This part turns brake pressure into clamp force on both sides of a disc, and slides as the pads wear.

- Datum: piston axis, disc mid-plane; wheel axis 96 mm down.
- Disc 236 x 17 mm; new pads 16 mm.
- Piston: 50.93 x 50 mm, face 24.5 mm inboard with new pads, 1 mm from its inner stop. It enters from the disc side.
- Seal: 3.1 x 3.1 mm, groove 56.5 mm in diameter; it must draw the piston back.
- Boot: groove 65.6 x 3.7 mm.
- Pin heads at ±66.5, 14 up, 49.5 mm inboard; M8 bolts clamp 10 mm.
- Hose: M10 x 1, flat face at least 18 mm across.
- Bleeder: M7 x 1, 118° seat 12 mm deep; upper left corner is highest, seen from inboard.
- Room: radius 148 from the wheel axis over the disc, 50.5 mm outboard.
- 10 MPa working, 15 MPa proof; glycol fluid, salt.
- 100,000 a year; a mirrored version follows.

One cylinder sits inboard, and a bridge with two fingers reaches over the disc to the outer pad. Ductile iron, sand cast with one core, gives stiffness cheaply; it is zinc plated.

- The finger face lies 25 mm outboard, 0.5 mm behind a new pad. The fingers leave a circle of about 55 mm open for the boring tool and piston.
- The bridge's back runs at radius 143.5. The bridge is about 15 mm thick in the middle, at the ends of its window.
- The bore is 51 mm, for 0.07 mm clearance and 20.4 kN at 10 MPa. Hoop stress at proof is 88 MPa in the thinnest plain wall, beside the relief at the floor.
- The seal groove is 3.7 mm wide, with a 0.5 mm chamfer towards the disc. The rubber is dragged into it and pulls the piston back.
- A relief at the floor leads air to the 3 mm bleed passage.
- The casting is symmetric, with two bleeder bosses and one drilled, so it serves both hands.

Peak stress at proof is estimated close to yield and must be tested.

CAD program (CadQuery, mm):

```python
"""Housing. The piston's axis is z, which points inboard, and y points up; the disc's mid-plane lies at z = 45.5, not at 0."""

import cadquery as cq
from math import cos, radians, sin, tan

DISC_Y = -96
DISC_Z = 45.5
PIN_X, PIN_Y = 66.5, 14
STOCK = 1.5  # on cast faces that are machined
SEAT_ANGLE = 118  # the bleeder's cone seat
FINGER_Z, MOUTH_Z, SPLIT_Z, FLOOR_Z, BACK_Z = 20.5, 74, 96, 121, 127.5
EAR_LOW, EAR_TOP, ARM_Z, YOKE_Z = 95, 105, 103.5, 107
RIB_Z, INLET_Z, LUG_Z, PAD_Z = 130.5, 133, 139.5, 116
BARREL_R, BARREL_TOP_R, EAR_R, EAR_SEAT_R, INLET_R = 32.2, 31.3, 12.5, 9, 11
YOKE = [(20, 39.8, 60), (49, 33.5, 12), (66, 17, 0), (66, 7, 0)]
BRIDGE = [(36, 57, 0), (53, 26, 8), (53, 18.5, 6), (46.8, 7, 15), (42.3, -19.5, 4.5)]
FLANGE = [(0, -44.5, 37.5), (35.5, -20.3, 3), (36.2, 0, 10), (46, 8.5, 0), (46, 22, 0), (0, 35, 0)]
SKIRT = [(52, 98), (42, 98.5, 10), (33, 102, 8), (31, 111)]  # r, z, radius
RIB_W, RIB_END_R, INLET_FLATS = 30, 30.6, 20.6
PANEL, PANEL_Y, PANEL_DEEP = (24.5, 11), 19.5, 1
LUG, LUG_AT = (8.6, 13.3), (20.5, -13)  # they stop the hose's banjo turning
PAD, PAD_AT = (17, 14), (30, 17.5)  # clamping pads beside the barrel
BLEED_X, BLEED_Y, BLEED_Z = -24.5, 33.5, 120.5  # mouth of the bleeder's hole
BLEED_PORT = cq.Location((BLEED_X, BLEED_Y, BLEED_Z), (-90, 0, 0))
BOSS_ROWS = [(36, 24.5, 7, 128.2), (20, 24.5, 7.8, 128.8), (8, 23, 7, 128), (0, 21, 5, 126)]  # y, x, radius, crown
PAD_GAP = [(0, 38, 32), (24, 23, 8), (43, 17.2, 20), (60, 17.2, 0), (60, -60, 0)]  # the bridge's underside clears disc and boot
ROOT_R, MOUTH_R = 8, 8  # where the bridge meets fingers and cylinder
FINGER_GAP_R = 26  # the boring tool and the piston pass between the fingers
BRIDGE_R = 143.5  # the backs of fingers and bridge follow the wheel: r from the disc's axis, z, radius
BRIDGE_BACK = [(66, 19), (104, 0, 20), (133, 0, 10), (BRIDGE_R, 10, 10), (BRIDGE_R, 77, 20), (135, SPLIT_Z + 1)]
HAUNCH = [(56, 26, 0), (56, 14, 0)]  # tapers from the arms into the bridge
LAND_R, LAND_SLOPE = 114, 8  # the fingers' pad face ends in a relief at their roots
WINDOW, WINDOW_Z = (20, 26), DISC_Z
BORE, CORED_BORE, RELIEF_D = 51, 46, 53
SEAL_Z, SEAL_GROOVE_D, SEAL_GROOVE_W, ROLLBACK = 84, 56.5, 3.7, 0.5
BOOT_SEAT_D, BOOT_SEAT_Z, BOOT_GROOVE_D, BOOT_GROOVE_W, LEAD_IN = 63, 80, 65.6, SEAL_GROOVE_W, 0.4
INLET_D = 10
BLEED_D, BLEED_PITCH, BLEED_TAP, BLEED_DRILL, PASSAGE_D, BLEED_PASSAGE = 7, 1, 9.5, 12, 3, 30  # M7 x 1
EAR_HOLE, SPOT_D, SEAT_SPOT_D = 8.5, 28, 20


def cornered(corners):
    """A sketch from corners (x, y) or (x, y, radius)."""
    plan = cq.Sketch().polygon([corner[:2] for corner in corners + corners[:1]])
    for x, y, r in (corner for corner in corners if len(corner) == 3):
        if r:
            plan = plan.vertices(cq.selectors.NearestToPointSelector((x, y, 0))).fillet(r).reset()
    return plan


def outline(half):
    """A face that is symmetric about the y axis, from the corners (x, y, radius) of its right half."""
    return cornered(half + [(-x, y, r) for x, y, r in reversed(half) if x])


def drafted(plan, foot, end, angle=0, edge=0):
    """The plan, drawn from one level to another with draft, its far edge rounded."""
    body = cq.Workplane("XY").placeSketch(plan).extrude(end - foot, taper=angle).translate((0, 0, foot))
    if edge:
        body = body.faces(">Z").edges().fillet(edge)
    return body


def rounded(size, at, radius):
    return cq.Sketch().push([at]).rect(*size).reset().vertices().fillet(radius).reset()


def turned(profile):
    """A body of revolution about z, from corners (r, z) or (r, z, radius)."""
    return cq.Workplane("XZ").placeSketch(cornered(profile)).revolve(360, (0, 0, 0), (0, 1, 0))


def boss(radius, foot, end, angle, edge=0):
    """A round boss about z with draft, its far edge rounded."""
    far = radius - abs(end - foot) * tan(radians(angle))
    return turned([(0, foot), (radius, foot), (far, end, edge), (0, end)])


def ring(outside, low, high, inside=0):
    return turned([(inside / 2, low), (outside / 2, low), (outside / 2, high), (inside / 2, high)])


def point(d, angle=140):
    """The length of a drill's point."""
    return d / 2 / tan(radians(angle / 2))


def drilled(d, depth, angle=140):
    """A hole down from z = 0 that ends in the drill's point."""
    return turned([(0, 0), (d / 2, 0), (d / 2, -depth), (0, -depth - point(d, angle))])


def tapped(d, pitch, tap, drill, angle=140):
    return ring(d, -tap, 0).union(drilled(round(d - pitch, 1), drill, angle))


def pair(body):
    return body.mirror("YZ", union=True)


def above(edges, z):
    return [e for e in edges if e.BoundingBox().zmax > z + 0.5]


def seams(whole, *bodies):
    """The edges of the whole that none of its bodies had: those where they meet."""
    old = cq.Compound.makeCompound([e for body in bodies for e in body.edges().vals()])
    return [e for e in whole.edges().vals() if cq.Vertex.makeVertex(*e.positionAt(0.4).toTuple()).distance(old) > 0.005]


def blended(body, other, radius):
    """Both bodies in one, with a fillet where they meet above the parting."""
    whole = body.union(other)
    return whole.newObject(above(seams(whole, body, other), SPLIT_Z)).fillet(radius)


def yoke():
    """Both arms with their ears, and the shoulder of the bridge between them."""
    front = outline([(90, SPLIT_Z, 0), (90, ARM_Z, 0), (48, ARM_Z, 20), (28, YOKE_Z, 20)])
    arms = drafted(outline(YOKE), SPLIT_Z, YOKE_Z + 3, 3)
    arms = arms.intersect(cq.Workplane("XZ").placeSketch(front).extrude(60, both=True))
    arms = arms.edges().filter(lambda e: e.BoundingBox().zmin > SPLIT_Z + 1 and e.BoundingBox().xlen > 1).fillet(2.5)
    ear = boss(EAR_R, SPLIT_Z, EAR_TOP + STOCK, 3, 1).translate((PIN_X, PIN_Y, 0))
    return blended(arms, pair(ear), 1.5)


def bleeder_boss():
    """A round-backed ridge that fades into the cylinder's end."""
    rows = []
    for y, x, r, crown in BOSS_ROWS:
        z = crown - r + r * sin(radians(2))
        top = r * cos(radians(2))
        foot = top + (z - SPLIT_Z) * tan(radians(2))
        rows.append(
            cq.Workplane("XZ", origin=(0, y, 0))
            .moveTo(x - top, z)
            .threePointArc((x, crown), (x + top, z))
            .lineTo(x + foot, SPLIT_Z)
            .lineTo(x - foot, SPLIT_Z)
            .close()
            .val()
        )
    end = cq.Plane(origin=(0, BLEED_Y, BLEED_Z), xDir=(1, 0, 0), normal=(0, 1, 0.025))
    ridge = cq.Workplane(obj=cq.Solid.makeLoft(rows)).cut(cq.Workplane(end).rect(200, 200).extrude(50))
    return ridge.newObject(above(ridge.faces(">Y").edges().vals(), SPLIT_Z)).fillet(2)


def skirt():
    """The hollow sweep from the barrel out to the flange round its mouth."""
    flange = drafted(outline(FLANGE), SPLIT_Z, PAD_Z, 3)
    sweep = turned([(0, SPLIT_Z - 1), (SKIRT[0][0], SPLIT_Z - 1), *SKIRT, (0, SKIRT[-1][1])])
    body = flange.intersect(sweep)
    return body.newObject([e for e in seams(body, flange, sweep) if e.positionAt(0.5).y < 5]).fillet(1.5)


def cylinder_end():
    """The housing above its parting."""
    body = turned([(0, SPLIT_Z), (BARREL_R, SPLIT_Z), (BARREL_TOP_R, BACK_Z, 4.5), (0, BACK_Z)])
    body = blended(body, pair(bleeder_boss()), 2.5)

    side = RIB_W / 2
    corner_y = (RIB_END_R**2 - side**2) ** 0.5
    rib = (
        cq.Sketch()
        .arc((-side, 0), (0, -side), (side, 0))
        .segment((side, 0), (side, corner_y))
        .arc((side, corner_y), (0, RIB_END_R), (-side, corner_y))
        .segment((-side, corner_y), (-side, 0))
        .assemble()
        .vertices(">Y")
        .fillet(3)
        .reset()
    )
    body = blended(body, drafted(rib, BACK_Z - 8, RIB_Z, 5, 1.5), 1.5)

    flats = drafted(cq.Sketch().rect(INLET_FLATS, RIB_W), RIB_Z, INLET_Z + STOCK, 10)
    body = body.union(boss(INLET_R, RIB_Z, INLET_Z + STOCK, 10).intersect(flats))
    reach = INLET_R + 0.5
    foot = cq.selectors.BoxSelector((-reach, -reach, RIB_Z - 0.1), (reach, reach, RIB_Z + 0.1), boundingbox=True)
    body = body.edges(foot).fillet(1.4)

    body = body.cut(drafted(rounded(PANEL, (0, PANEL_Y), 0.6), RIB_Z, RIB_Z - PANEL_DEEP, 15))
    body = blended(body, pair(drafted(rounded(LUG, LUG_AT, 3.9), BACK_Z - 8, LUG_Z, 3, 1)), 2)
    body = blended(body, pair(drafted(rounded(PAD, PAD_AT, 5), SPLIT_Z, PAD_Z, 2, 4)), 2)
    body = blended(body, yoke(), 2)
    return body.union(skirt())


def about_disc(profile):
    """A body of revolution about the disc's axis."""
    return turned([(0, profile[0][1]), *profile, (0, profile[-1][1])]).translate((0, DISC_Y, 0))


def bridge():
    """The housing below its parting: the cylinder's mouth, the bridge and two fingers."""
    tip_y = BRIDGE[-1][1]
    tips = cq.selectors.BoxSelector((-FINGER_GAP_R, tip_y - 0.1, -1), (FINGER_GAP_R, tip_y + 0.1, 1))
    plan = outline(BRIDGE).circle(FINGER_GAP_R, mode="s").clean().vertices(tips).fillet(4).reset()
    block = drafted(plan, SPLIT_Z, -1, 1.1)
    back = about_disc(BRIDGE_BACK)
    body = block.intersect(back)
    body = body.newObject([e for e in seams(body, block, back) if e.positionAt(0.5).z < SPLIT_Z - 0.1]).fillet(2.5)

    body = body.cut(drafted(outline(PAD_GAP), WINDOW_Z, WINDOW_Z + SPLIT_Z))
    body = body.union(drafted(outline(FLANGE), SPLIT_Z, MOUTH_Z - MOUTH_R, 1.5))
    body = body.union(drafted(outline(HAUNCH), SPLIT_Z, SPLIT_Z - 8, 35))

    gap = drafted(outline(PAD_GAP), FINGER_Z - STOCK, MOUTH_Z)
    gap = gap.faces("<Z").edges().fillet(ROOT_R)
    gap = gap.faces(">Z").edges().fillet(MOUTH_R)
    land = about_disc([(LAND_R + LAND_SLOPE, FINGER_Z - 3 * STOCK), (LAND_R - LAND_SLOPE, FINGER_Z + STOCK)])
    body = body.cut(gap.cut(land))

    window = cq.Workplane("XZ", origin=(0, 0, WINDOW_Z)).placeSketch(rounded(WINDOW, (0, 0), 8)).extrude(-50)
    body = body.cut(window)
    return body.union(pair(boss(EAR_SEAT_R, SPLIT_Z, EAR_LOW - STOCK, 10).translate((PIN_X, PIN_Y, 0))))


def housing_casting():
    core = boss(CORED_BORE / 2 + 0.7, MOUTH_Z - 1, FLOOR_Z - STOCK, 1, 2)
    return cylinder_end().union(bridge()).cut(core)


r, seal_r, seat_r, bead_r = BORE / 2, SEAL_GROOVE_D / 2, BOOT_SEAT_D / 2, BOOT_GROOVE_D / 2
part = housing_casting()
part = part.cut(turned([  # boot seat, bore, seal groove with its roll-back chamfer, and the relief that the air leaves by
    (0, MOUTH_Z - MOUTH_R), (seat_r, MOUTH_Z - MOUTH_R), (seat_r, BOOT_SEAT_Z - BOOT_GROOVE_W), (bead_r, BOOT_SEAT_Z - BOOT_GROOVE_W), (bead_r, BOOT_SEAT_Z),
    (r + LEAD_IN, BOOT_SEAT_Z), (r, BOOT_SEAT_Z + LEAD_IN / tan(radians(30))),
    (r, SEAL_Z - ROLLBACK), (r + ROLLBACK, SEAL_Z), (seal_r, SEAL_Z), (seal_r, SEAL_Z + SEAL_GROOVE_W), (r, SEAL_Z + SEAL_GROOVE_W),
    (r, FLOOR_Z - SEAL_GROOVE_W), (RELIEF_D / 2, FLOOR_Z - SEAL_GROOVE_W), (RELIEF_D / 2, FLOOR_Z), (0, FLOOR_Z)]))
part = part.cut(about_disc([(LAND_R, FINGER_Z), (LAND_R, FINGER_Z + 2 * STOCK)]))
for x in (-PIN_X, PIN_X):
    part = part.cut(ring(SPOT_D, EAR_TOP, EAR_TOP + 2 * STOCK).translate((x, PIN_Y, 0)))
    part = part.cut(ring(SEAT_SPOT_D, EAR_LOW - 2 * STOCK, EAR_LOW).translate((x, PIN_Y, 0)))
    part = part.cut(ring(EAR_HOLE, EAR_LOW, EAR_TOP).translate((x, PIN_Y, 0)))
part = part.cut(ring(SPOT_D, INLET_Z, INLET_Z + 2 * STOCK))
part = part.cut(ring(INLET_D, FLOOR_Z, INLET_Z))
bleeder = tapped(BLEED_D, BLEED_PITCH, BLEED_TAP, BLEED_DRILL, SEAT_ANGLE)
bleeder = bleeder.union(ring(BLEED_D, 0, 1)).union(drilled(PASSAGE_D, BLEED_PASSAGE))
part = part.cut(cq.Workplane(obj=bleeder.val().moved(BLEED_PORT)))

result = part
```
